Under each side wall of a robot's pedestal, a cross member must lead the load through the carriage to its two feet, over a covered track. Heights are from the feet's top face, distances from the carriage's centreline. The feet lie between 490 and 690 mm out, and side walls close the carriage at 670 mm. The 25 mm deck to which the member is welded has its underside at 177.4 mm. The pedestal's wall, 12 mm thick, stands on the deck and ends 360 mm out on its nearer side. The fixed track cover below is flat at 122.4 mm out to 465 mm, then slopes down to 9.4 mm at 625 mm; keep 10 mm off its sheet. One foot can push up with 25 kN. 300 are made a year.

The cover leaves room only for an arch: two short legs and a shallow crown. The underside follows the cover about 12 mm away. Each leg stands on its foot from 640 to 670 mm out, and the crown is 177.4 − 134.4 = 43 mm deep.

That crown is the weak section. From the leg's middle to the end of the pedestal's wall is 295 mm, so 25 kN bends it with 7.4 kN m. The deck welded on top works as its upper flange. Counting 200 mm of deck, a 50 mm plate sees about 140 MPa. A 20 mm plate would see about 300, past the 225 MPa at which S235 yields in that thickness. So the plate is 50 mm thick, centred under the pedestal's wall.

It is flame-cut, which suits this thickness and an outline with no fits. There are no holes, as all its joints are welds.

The part in build123d (millimetres):

```python
"""Carriage bulkhead, laid flat: X runs out from the carriage's centreline, Y up from the feet's top face, Z through the thickness."""

from build123d import *

X, Y, Z = Vector(1, 0, 0), Vector(0, 1, 0), Vector(0, 0, 1)
EDGE_BREAK = 0.3  # on all flame-cut edges; they are left square in this model


def facing(point, out, x=None):
    """A place at point whose z runs along out."""
    out = Vector(out)
    return Location(Plane(Vector(point), x_dir=x or (Y if abs(out.X) > 0.9 else X - out * out.X), z_dir=out))


def half_section(points):
    """The sketch of a round piece about Z, from (radius, z) corners."""
    return Face(Wire.make_polygon([(r, 0, z) for r, z in points]))


def machine(cuts):
    """Takes the cuts out of the part being built."""
    for cut in cuts:
        cutter = Solid.revolve(half_section(cut.outline()), 360, Axis.Z)
        add([facing(p, cut.out) * cutter for p in cut.points], mode=Mode.SUBTRACT)


def outline(points, radius=0):
    """The sketch of a polygon, its corners rounded."""
    face = Face(Wire.make_polygon([(*p, 0) for p in points]))
    face = face if face.normal_at().Z > 0 else Face(Wire.make_polygon([(*p, 0) for p in points[::-1]]))
    return face.fillet_2d(radius, face.vertices()) if radius else face


SEAT_Z, BED_T = 140, 3
RAIL_Z = SEAT_Z + BED_T
BLOCK_TOP = RAIL_Z + 60
COVER_TOP = 365
COVER_FLAT = 465
COVER_EDGE = (625, 252)
CARRIAGE_W = 1380
DECK_TOP = 445
DECK_T = 25
FOOT_T = 40
CHEEK_T = 20
BULKHEAD_T = 50
BLOCK_SEAT = 0.4  # the blocks' seats are ground to one plane after welding and straightening
FOOT_Z = BLOCK_TOP - BLOCK_SEAT
FOOT_TOP = FOOT_Z + FOOT_T


def arch_outline(w):
    """A plate across the carriage, w to each side, that stands on both feet and clears the track's cover."""
    h, leg, gap = DECK_TOP - DECK_T - FOOT_TOP, COVER_EDGE[0] + 15, 12
    half = [(w, h), (w, 0), (leg, 0), (leg, COVER_EDGE[1] - FOOT_TOP + 4), (COVER_FLAT + 5, COVER_TOP - FOOT_TOP + gap)]
    return outline([*half, *((-x, y) for x, y in half[::-1])])


sketch = arch_outline(CARRIAGE_W / 2 - CHEEK_T)
thickness = BULKHEAD_T
cuts = ()
broken = None

with BuildPart() as piece:
    extrude(sketch, thickness, dir=Z)
    if broken:
        chamfer(broken(piece.edges()), EDGE_BREAK)
    machine(cuts)

result = piece.part
```
